Buoyancy under the roof of an underwater vehicle keeps it upright and brings it up when power fails. It comes in 24 identical pieces a year, all for one vehicle, which together must lift at least 2 kgf in sea water. Section in mm, x across from the centre plane, z up from the tube's axis:

- Roof, inside: x ±96, crown z 128, shoulders R66, open below z 58.
- Pressure tube: 165.1 across.
- Cables run along the middle, within x ±13.
- A 5 mm tie rod runs lengthwise at x 48, z 92 on each side.
- The roof's bays are 125.5, 75.5 and 75.5 long, with a shorter space of 58.5 behind them.
- Depth 10 m, so 0.1 MPa.
- The same piece must serve left and right.

The three bays are each a whole number of 25 mm slices plus 0.5 mm, so I cut flat slabs of that thickness and stack them five, three and three a side, with one more behind. Turned over, a slice fits the other side.

The material is rigid closed-cell polyurethane foam of 100 kg/m³. It bears about 1 MPa, ten times the pressure at 10 m. A laser cuts the outline from slab, which needs no tool, and the 5.5 mm hole for the tie rod is drilled.

The outline follows the roof 0.5 mm inside it, leaves 1.6 mm to the tube, and stops at x 14 for the cables. That makes about 39.6 cm² or 99 cm³ a slice. Each lifts 0.099 x (1.025 - 0.1) = 0.092 kgf, so 24 give 2.2 kgf.

CAD program (CadQuery, mm):

```python
"""Float. One slice of the buoyancy foam under the roof, drawn flat: x across from the centre plane, y up from the tube's axis, z through the thickness"""

import cadquery as cq

FRAME_X = 87
FRAME_T = 12
FRAME_TOP = 58
HALF_W = FRAME_X + FRAME_T
SADDLE_R = 84.2
WALL = 3
ROOF_TOP, ROOF_R = 131, 69
FLOAT_T = 25
FLOAT_GAP = 14
TIE_X = 48
TIE_Z = 92
CLEAR = {2.5: 2.9, 3: 3.4, 4: 4.5, 5: 5.5, 6: 6.4}


def arch(inset=0, base=FRAME_TOP):
    """The roof's section: a flat crown between two quarter rounds."""
    w, top, r = HALF_W - inset, ROOF_TOP - inset, ROOF_R - inset
    return (
        cq.Workplane("XY")
        .moveTo(-w, base)
        .lineTo(w, base)
        .lineTo(w, top - r)
        .tangentArcPoint((w - r, top), relative=False)
        .lineTo(r - w, top)
        .tangentArcPoint((-w, top - r), relative=False)
        .close()
    )


slab = (
    arch(WALL + 0.5, FRAME_TOP + 0.5)
    .extrude(FLOAT_T)
    .cut(
        cq.Workplane("XY", origin=(-HALF_W, 0, 0))
        .box(HALF_W + FLOAT_GAP, ROOF_TOP, FLOAT_T, centered=False)
    )
    .cut(cq.Workplane("XY").circle(SADDLE_R).extrude(FLOAT_T))
    .cut(cq.Workplane("XY").center(TIE_X, TIE_Z).circle(CLEAR[5] / 2).extrude(FLOAT_T))
)

result = slab
```
